A screwed lid closes an opening in the 3 mm aluminium roof of an unmanned boat's cabin. This part is the raised rim along each of its two long sides.

- The clear opening is 650 long and 630 wide. Separate end rims fit between the long ones.
- The lid's inside measures 714 x 694, and its skirt hangs 25 below its underside. The skirt mustn't touch the roof.
- A 6 mm sponge gasket is squeezed to 4 by spacers of 10 diameter.
- Along each long side the lid has three holes for M6 x 20 screws: at the middle and 317.5 to either side. The lid is 3 thick.
- Rain and spray mustn't get in by the screw holes.
- 24 a year.

The rim needs height, a flat seat and deep threads, and a solid bar gives all three. It is 25 x 25 mm 6061-T6, sawn to 700 and welded to the roof.

At 25 high, plus 4 of squeezed gasket, the lid's underside is 29 above the roof and its skirt ends 4 clear. At 700 long, the rim covers the 650 opening and one bar width at each end, and leaves 7 mm to the skirt.

Three M6 holes lie on the bar's middle line. The screws use 20 - 3 - 4 = 13 mm of thread. The holes are 18 deep and blind, with 7 mm of metal below them, so water can't follow a screw into the cabin. The 25 mm face gives the gasket room on both sides of the 10 mm spacers.

The model, in build123d:

```python
"""Lid coaming."""

from build123d import *

SIDES = (1, -1)  # port, starboard
COAMING = 25
COVER_LAP = 10
LID = (720, 700, 3)


def hatch_holes(size):
    """Screws of the two long sides, then of the two ends."""
    x, y = (v / 2 - COVER_LAP - COAMING / 2 for v in size[:2])
    return [((x - 20) * (2 * k / (size[2] - 1) - 1), s * y) for s in SIDES for k in range(size[2])] + [(x, 0), (-x, 0)]


def coaming(length, screws):
    with BuildPart() as bar:
        with BuildSketch(Plane.YZ):
            Rectangle(COAMING, COAMING)
        extrude(amount=length / 2, both=True)
        with Locations(*[(x, 0, COAMING / 2) for x in screws]):
            Hole(3, 18)
    return bar.part


size = LID

result = coaming(size[0] - 2 * COVER_LAP, [x for x, y in hatch_holes(size)[:size[2]]])
```
